- Keeps the nose of a floor robot down when its rear is full of dust and water. Three identical pieces are stacked; together they must weigh at least 200 g.
- Datum: the floor under the robot's centre; y rearward, z up, in mm.
- Seat: bosses with tops at z 41, for 2.9 mm screws 16 long, at x ±26.6, y −107, and between them a rib 2 wide with its top at z 41 too, at x 0, from y −135.5 to −90.5.
- Posts that stand in the way: one of 12.4 at (0, −112), up to z 46, and two of 7.0 at (±21, −129.5), up to the circuit board.
- Room: rear wall at y −88.4, front wall at radius 143.8, the sensors' leads from x ±33.6 outward, other parts from x ±38 outward, sensors below up to z 40.2, a circuit board above at z 57.6.
- Indoors, sometimes damp. It must not rattle.
- 150,000 pieces a year.

Steel is the cheapest dense material that can be cut in one press stroke, so the piece is a flat blank from 3 mm DC01 strip. The thickness also suits the holes: the screw holes are 3.2 mm, about the smallest that punch well in 3 mm steel. One 9 mm slab would have to be drilled.

The outline fills the room, 66 × 52.5 mm, with its two front corners cut off to follow the round front wall. After the holes about 3,090 mm² remain, so each piece weighs 3,090 × 3 × 0.00785 = 73 g and three weigh 218 g. The stack tops out at z 50, which leaves 7.6 mm under the board.

The holes for the posts are 13.0 and 7.5 mm, loose enough that only the two screws locate the stack and clamp it. Corners have a 3 mm radius.

A compound die pierces and blanks together. The pieces are then tumbled, since leads run close by, and zinc plated against damp.

The model, in CadQuery:

```python
"""Counterweight. x and y are the robot's; z starts at the piece's underside, which lies 41, 44 or 47 above the floor."""

import cadquery as cq

CLEAR = 3.2
SIDES = (1, -1)  # left, right
CASTER_Y = -112
WEIGHT_HALF, WEIGHT_Y0, WEIGHT_Y1, WEIGHT_CORNER = 33, -142, -89.5, (18, 7.5)
WEIGHT_T = 3
WEIGHT_SCREW = (26.6, -107)
CASTER_BOSS_D, BOARD_TOWER_D = 12.4, 7
MAIN_BOARD_SCREWS = [(50, -58), (21, -129.5)]


def pairs(places):
    return [(side * x, y) for side in SIDES for x, y in places]


CASTER_AT = (0, CASTER_Y)


def weight_corners():
    (across, along), x = WEIGHT_CORNER, WEIGHT_HALF
    half = [(x - across, WEIGHT_Y0), (x, WEIGHT_Y0 + along), (x, WEIGHT_Y1)]
    return [*half, *((-x, y) for x, y in half[::-1])]


plate = (
    cq.Workplane("XY")
    .polyline(weight_corners())
    .close()
    .extrude(WEIGHT_T)
    .edges("|Z")
    .fillet(3)
    .faces(">Z")
    .workplane(origin=(0, 0, 0))
    .pushPoints([CASTER_AT])
    .hole(CASTER_BOSS_D + 0.6)
    .pushPoints(pairs(MAIN_BOARD_SCREWS[1:]))
    .hole(BOARD_TOWER_D + 0.5)
    .pushPoints(pairs([WEIGHT_SCREW]))
    .hole(CLEAR)
)

result = plate
```
